In a ride-on scrubber the hand wheel turns an upright shaft, and a chain leads from that shaft to the steered wheel. Heights are from the chain's centre line, upward.

- Sprocket: 12 teeth, pitch radius 24.5 mm, bore 20 mm, reaching from -24.4 to +3.6 mm; a 6 mm cross pin at -15 mm.
- Two 6004 ball bearings (20 x 42 x 12 mm) at 17 to 29 mm and 100 to 112 mm, with a spacer sleeve between their inner rings. The shaft goes in from below.
- Universal joint on top: bore 20 mm from 202 to 226 mm, 6 mm cross pin at 214 mm.
- The shaft must not move endways in its bearings.
- Torque at worst 32 N m; one turn each way.
- Under the floor, near splash water. 400 a year.

All three neighbours have 20 mm bores, so the shaft is 20 mm over nearly all its 250.4 mm. I turn it from C45 bar.

A collar of 26 mm stands between sprocket and lower bearing. It stops the sprocket on one side and the inner ring on the other, and saves a loose spacer. Above the upper bearing a groove 19 mm across and 1.3 mm wide takes a circlip. Collar and clip hold the bearings and their sleeve between them.

The chain pulls 32 / 0.0245 = 1,300 N. Its line lies 23 mm below the middle of the lower bearing, which gives 30 N m and 38 MPa in bending. Torsion adds 20 MPa of shear. Each cross pin sees 32,000 / 20 = 1,600 N at either side of the shaft, so plain 6 mm cross holes do, and no keyways are needed. Both ends are chamfered by 1 mm for assembly.

The model, in CadQuery:

```python
"""Lower shaft, upright on the z axis; z = 0 lies 233 mm below the chain's centre line."""

import cadquery as cq

CARDAN_Z = 476
LUG = 8
PAD_Z = 222
SPROCKET_T = 6
SPROCKET_Z = PAD_Z + LUG
CHAIN_Z, SMALL_WIDTH, SMALL_LENGTH, SMALL_PIN = SPROCKET_Z + SPROCKET_T / 2, 7.2, 28, -15
SHAFT_D = 20
GUIDE_ENDS = (250, 345)
CARDAN_SEAT = 17
CARDAN_PIN = 29
CROSS_PIN = 6

foot, collar, top, r = CHAIN_Z + SMALL_WIDTH / 2 - SMALL_LENGTH, CHAIN_Z + SMALL_WIDTH / 2, CARDAN_Z - CARDAN_SEAT, SHAFT_D / 2
lower, upper = GUIDE_ENDS

shaft = (
    cq.Workplane("XZ")
    .polyline([(0, foot), (r - 1, foot), (r, foot + 1), (r, collar), (13, collar), (13, lower), (r, lower), (r, upper), (r - 0.5, upper), (r - 0.5, upper + 1.3), (r, upper + 1.3),
               (r, top - 1), (r - 1, top), (0, top)])
    .close()
    .revolve(360, (0, 0), (0, 1))
)
pins = (
    cq.Workplane("XZ")
    .pushPoints([(0, CHAIN_Z + SMALL_PIN), (0, CARDAN_Z - CARDAN_PIN)])
    .circle(CROSS_PIN / 2)
    .extrude(r, both=True)
)

result = shaft.cut(pins)
```
